- Seals the connector plate on the back of a robot's base against dust and splashes (IP54).
- The base has a window of 170 x 72 mm with 10 mm corner radii. Round it runs a milled seat, 5 mm wide and 1.3 mm deep.
- A flat 5 mm steel plate closes over it and touches the base's face outside the seat.
- The plate's six M5 screws stand outside the seat, at (±95, ±45) and (0, ±45) mm from the window's centre.
- The connectors' eight M4 holes are tapped through the plate, at (±13, ±41.5) and (±45, ±41.5) mm from the same centre. Their screws end 1 mm short of the plate's back.
- Fitters take the plate off to change the cables, and must be able to lay the seal back in by hand.
- Yearly need: 300.

Since the plate lands on metal, the seat's depth alone sets the squeeze, and the screws can be tightened fully without crushing anything. That calls for a soft seal. I use closed-cell foam 2 mm thick, which the 1.3 mm seat squeezes by 35%. Solid rubber squeezed so far would push back many times harder.

The gasket is a plain frame, cut from sheet on a steel-rule die. Its opening matches the window at 170 x 72 mm. The outside is 179.4 x 81.4 mm, which leaves 0.3 mm to the seat's wall so that it drops in without buckling. The band is 4.7 mm wide all round. As the plate's screws stand outside the seat, it needs no holes. The connectors' M4 holes overlap the foam's outer edge by 1.2 mm, which leaves 3.5 mm of unbroken band between them and the window.

The model, in FreeCAD:

```python
"""Socket gasket."""

import FreeCAD as App
import Part
from FreeCAD import Vector

FOAM_SHEET = 2
FOAM_WIDE = 5


def oblong(w, h, r, thick):
    box = Part.makeBox(w, h, thick, Vector(-w / 2, -h / 2, 0))
    return box.makeFillet(r, [e for e in box.Edges if e.BoundBox.ZLength > thick / 2])


def grown(size, by):
    w, h, r = size
    return w + 2 * by, h + 2 * by, r + by


SOCKET_WINDOW = (170, 72, 10)

window = oblong(*SOCKET_WINDOW, FOAM_SHEET)

result = oblong(*grown(SOCKET_WINDOW, FOAM_WIDE - 0.3), FOAM_SHEET).cut(window)
Part.show(result)
```
